The front of a spraying drone needs an upper cover over its electronics. Datum: centreline, at the seam with the rear lid, level with the joint to the lower shell; x sideways, y forward, z up, mm.
- Lid at y = 0: flush with a section that peaks at (0, 100.5) and has rounded corners at (97, 96), (137, 62), (142, 0).
- Lower shell: its rim stands inside this cover from z = −7 to 0, behind foam tape that fills a gap of 1.1 mm at the top and 1.6 at the bottom. Its sides are cut away for the arms from the seam to y = 55. From there its outline in plan runs from x = ±136 to ±108 at y = 169, and closes at y = 198.
- Arms and frame leave at the sides, from y = 0 to 50, up to z = 24.5.
- A hinge 54 long and 5 thick lies in the seam at z = 101.
- Inside, leads rise to z = 60 as far forward as y = 80.
- Propellers sweep 355 round (±495, 235), near z = 73.
- The open lid leans on it. Sun, rain, chemicals.
- 300 a year, with little money for tooling.

A large, thin cover at 300 a year with little for tooling is a job for vacuum forming. ASA stands sun and rain without paint. The solvents in some spray concentrates attack it, so splashes of these must be rinsed off at once. The sheet is 2.5 mm, and at least 1.25 is left where it stretches most.

Forming needs draft, so the sides lean by 2°. The crown falls from z = 100.5 at the seam to almost nothing at y = 201, which clears the leads and sheds water. In plan the cover stays about 26 mm outside the propellers' circles.

The lower edge runs down to z = −7, outside the other shell's rim, so that rain runs over the joint and the tape has a band to hold.

Two cuts follow forming. From the seam to y = 55 the edge is raised to z = 27, 2.5 mm above the frame. The inner corners of this cut, at y = 55, are rounded to 5 mm, since a thin wall that shakes in flight would crack from sharp ones. The rounding starts at y = 50, where the frame ends, so the 2.5 mm is kept. In the top edge a notch 61 wide and 3.6 deep makes room for the hinge. The cover does not carry the hinge, so its thin wall sees only the resting lid.

The part in CadQuery (millimetres):

```python
"""Nose. The brief's datum lies at (0, -260, 215) here, and y runs aft. The chin is the lower shell."""

import math
import cadquery as cq

SEAM_Y, SEAM_GAP, NOSE_RIM, LAP, DRAFT = -260, 0.8, 215, 7, 0.035
SKIN = 1.25  # least wall after forming
POD_ROWS = ((-260, 142, 315.5, 97, 311, 137, 277, 162.7, 114, 139, 190), (-300, 139.5, 307, 96, 302, 135, 271, 162.7, 113, 136.5, 190), (-345, 135.5, 294.5, 94, 290, 131.5, 259.5, 162.7, 103, 132, 192),
            (-372, 132, 284, 92, 279.5, 128, 250, 168, 96, 128, 195), (-396, 127, 273, 88, 268.5, 124, 239, 173.5, 90, 123, 198), (-414, 121, 263, 85, 258.5, 118.5, 229, 177.5, 85, 117, 200),
            (-431, 110, 251.5, 81, 247, 108, 223, 181.5, 80, 107, 202), (-443, 98, 241.5, 77, 237, 96, 220, 186, 76, 95, 203.5), (-452, 85, 232, 71, 227.5, 83, 218.5, 193.5, 70, 83, 205),
            (-458, 69, 224, 59, 221, 67.5, 217, 200, 59, 67.5, 206), (-461, 42, 218.5, 36, 217.5, 41, 216, 204.5, 36, 41, 207))
LEDGE = 0.1  # the step above the crease, as a share of the sloping flank
ARM_NOTCH_Y = -315
ARM_NOTCH_Z = 242
ARM_NOTCH_R = 5
HINGE_L = 54
HINGE_D = 5
HINGE_Z = 315.8
HINGE_Y, HINGE_NOTCH, NOTCH_SHIFT = SEAM_Y + SEAM_GAP / 2, (HINGE_L + 7, HINGE_D + 11, 3.2), 4


def eased(rows, count):
    """Rows at even steps, on curves that pass through the given ones and never overshoot them."""
    steps = [math.dist(a, b) for a, b in zip(rows, rows[1:])]
    rates = [[(v - u) / h for u, v in zip(a, b)] for a, b, h in zip(rows, rows[1:], steps)]
    slopes = [rates[0], *([2 * p * q / (p + q) if p * q > 0 else 0 for p, q in zip(a, b)] for a, b in zip(rates, rates[1:])), rates[-1]]
    out = []
    for i in range(count):
        s, k = i * sum(steps) / (count - 1), 0
        while k < len(steps) - 1 and s > steps[k]:
            s, k = s - steps[k], k + 1
        t, h = s / steps[k], steps[k]
        out.append([(1 + 2 * t) * (1 - t) ** 2 * a + t * (1 - t) ** 2 * h * p + t * t * (3 - 2 * t) * b + t * t * (t - 1) * h * q for a, b, p, q in zip(rows[k], rows[k + 1], slopes[k], slopes[k + 1])])
    return out


def hood(wall=0.0, beyond=2):
    """The solid under the skin of the nose; with wall, the room inside. It runs on past its trimmed edges."""
    rows = POD_ROWS
    high, sink = max(abs(r[2] - NOSE_RIM) for r in rows), wall / 2
    fx, fy, fz = 1 - wall / rows[0][1], 1 - wall / (SEAM_Y - rows[-1][0]), 1 - (wall - sink) / high
    more = 20 / abs(rows[1][0] - rows[0][0])
    rows = [tuple(a + (a - b) * more for a, b in zip(rows[0], rows[1])), *rows]
    bezier, line = cq.Edge.makeBezier, cq.Edge.makeLine
    wires = []
    for y, half, crown, xs, zs, xc, zc, *_ in eased(rows, 28):
        lean = math.degrees(DRAFT * (2 * y - rows[0][0] - rows[-1][0]) / abs(rows[0][0] - rows[-1][0]))  # draft at both ends

        def at(x, z):
            return cq.Vector(x * fx, SEAM_Y + (y - SEAM_Y) * fy, NOSE_RIM - sink + (z - NOSE_RIM) * fz)

        edges = []
        for side in (1, -1):
            mid, shoulder, crease, rim = at(side * xs / 2, crown), at(side * xs, zs), at(side * xc, zc), at(side * half, NOSE_RIM)
            down = cq.Vector(side * DRAFT, 0, -1)
            slope, foot = shoulder - crease, rim + down * (LAP + beyond)
            step = crease + cq.Vector(slope.x * LEDGE, 0, slope.z * LEDGE * 0.15)
            a, b, c = shoulder + (mid - shoulder) * 0.2, shoulder + (step - shoulder) * 0.22, step + (shoulder - step) * 0.08
            d, e = (step + crease) * 0.5, crease + (rim - crease) * 0.1
            edges += [
                bezier([at(0, crown), mid, a]),
                bezier([a, shoulder, b]),
                line(b, c),
                bezier([c, step, d]),
                bezier([d, crease, e]),
                bezier([e, rim, rim + down]),
                line(rim + down, foot),
            ]
        edges.append(line(foot, cq.Vector(-foot.x, foot.y, foot.z)))
        wires.append(cq.Wire.assembleEdges(edges).rotate(rim, rim + cq.Vector(1, 0, 0), lean))
    return cq.Workplane(obj=cq.Solid.makeLoft(wires))


trim = (
    cq.Workplane("YZ")
    .moveTo(-500, NOSE_RIM - LAP)
    .lineTo(ARM_NOTCH_Y, NOSE_RIM - LAP)
    .lineTo(ARM_NOTCH_Y, ARM_NOTCH_Z - ARM_NOTCH_R)
    .tangentArcPoint((ARM_NOTCH_Y + ARM_NOTCH_R, ARM_NOTCH_Z), relative=False)  # rounded against cracks
    .lineTo(SEAM_Y, ARM_NOTCH_Z)
    .lineTo(SEAM_Y, 350)
    .lineTo(-500, 350)
    .close()
    .extrude(200, both=True)
)

notch_l, notch_w, notch_r = HINGE_NOTCH
hinge_notch = (
    cq.Workplane("XY", origin=(0, HINGE_Y + NOTCH_SHIFT, HINGE_Z))
    .box(notch_l, notch_w, 20)
    .edges("|Z")
    .fillet(notch_r)
)

nose = hood().cut(hood(SKIN, 10)).intersect(trim).cut(hinge_notch)

result = nose
```
